This bolt locks the top or bottom edge of a safe door. It is screwed to a 4 mm flange with a 9 mm hole, which moves it 23 mm. Measured from the flange's face with the bolt drawn in, it slides through 25.5 mm holes in two 5 mm plates, at 25 to 30 and 43 to 48 mm, and the frame begins at 57 mm. The frame's 3 mm wall has a 34 mm hole, its centre 3.5 mm further into the safe than the bolt's axis. Drawn in, the bolt must stay in both plates and clear the frame by 5 mm; thrown, it should reach at least 12 mm into it, also if the door isn't quite shut. A crowbar then loads it sideways with 12 kN at the frame's wall. Each safe has four: 4,000 a year.

Length first: drawn in, the end must lie between 48 and 52 mm. I make it 50 mm, which clears the frame by 7 mm and, thrown, reaches 16 mm into it.

The bolt is turned from 25 mm bar of free-cutting steel 11SMnPb30, a quick job on the lathe, and nickel-plated. It has 0.5 mm of play in its plates.

The last 9 mm taper by 4 mm a side. The frame's hole leaves 1 mm in front of the full diameter, so the nose still enters with the door 5 mm out. The full diameter reaches 7 mm into the frame, past its 3 mm wall, and carries the load there.

That load acts 13 mm from the middle of the outer plate: 12,000 x 13 / 1,534 mm³ = 102 MPa. An M8 thread, 12 mm deep, takes the screw through the flange.

The model, in CadQuery:

```python
"""End bolt."""

from math import radians, tan
import cadquery as cq

CARBIDE_POINT = 140
BOLT_D = 25
END_BOLT_L = 50
BOLT_TAP = 8
BOLT_TAP_L = 12
BOLT_CORE = 6.8
BOLT_DRILL_L = 17
LEAD, LEAD_L = 4, 9  # taper of the nose: on each side, and along the bolt


def turned(*points):
    """A round piece from the corners (radius, z) of its half section."""
    return cq.Workplane("XZ").polyline(points).close().revolve(360, (0, 0), (0, 1))


def drilled(d, depth, point):
    """The room of a blind hole that goes up from z = 0 and ends in the drill's point."""
    return turned((0, 0), (d / 2, 0), (d / 2, depth), (0, depth + d / 2 / tan(radians(point / 2))))


length = END_BOLT_L

result = (
    turned((0, 0), (BOLT_D / 2, 0), (BOLT_D / 2, length - LEAD_L), (BOLT_D / 2 - LEAD, length), (0, length))
    .faces("<Z").edges().chamfer(0.5)
    .cut(drilled(BOLT_CORE, BOLT_DRILL_L, CARBIDE_POINT))
    .cut(cq.Workplane("XY").circle(BOLT_TAP / 2).extrude(BOLT_TAP_L))
)
```
